When a robot vacuum stops, dust must not fall back out of its bin, so the inlet needs a valve that the air opens and that closes by itself; 100,000 a year. Heights are from the bin's underside: the inlet is a window 72 mm wide from 8.5 to 20.5 mm, in a flat wall 87 mm wide inside, which leans 10° so that its top lies further out. The bin's floor is at 1.6 mm and its cover reaches down to 49 mm at this wall and to 39 mm further in, the fan offers 1.5 kPa, of which the valve may use a tenth, and fine dust and hair pass through.

A hinge with a pin would clog with hair, so the flap is its own hinge: one piece of PET film, die-cut, glued along its top 4 mm inside the bin. When the air stops, the film's own stiffness brings it back flat against the window. The wall's lean adds only 0.5 mN of its weight, which presses out no more than 0.05 mm of curl, so the film is glued with the curl from its roll toward the window.

It measures 78 × 31 mm. That overlaps the window by 3 mm at each side, and places the bend about 34 mm up, well above the opening. The free 27 mm then swing clear of the air with a gentle curve.

Thickness decides whether it opens. With 0.1 mm film, E·I is 4000 × 78 × 0.1³ / 12 = 26 N mm². Bending it by 40° takes about 0.09 N at the window's centre, or 0.11 kPa over the 72 × 12 mm window, within the allowed 0.15. Film of 0.25 mm would be 16 times as stiff and need more than the fan gives.

Corners of 2 mm radius don't catch or curl.

The part in OpenSCAD (millimetres):

```openscad
// Inlet flap, drawn flat about its own centre; +y points up the bin's wall, and z = 0 is the face on the wall.

$fn = 96;

CUT_R = 2;
FLAP = [78, 31];
FLAP_T = 0.1;

module centred(size, radius) {
    offset(r = radius)
        square([size[0] - 2 * radius, size[1] - 2 * radius], center = true);
}

linear_extrude(height = FLAP_T)
    centred(FLAP, CUT_R);
```
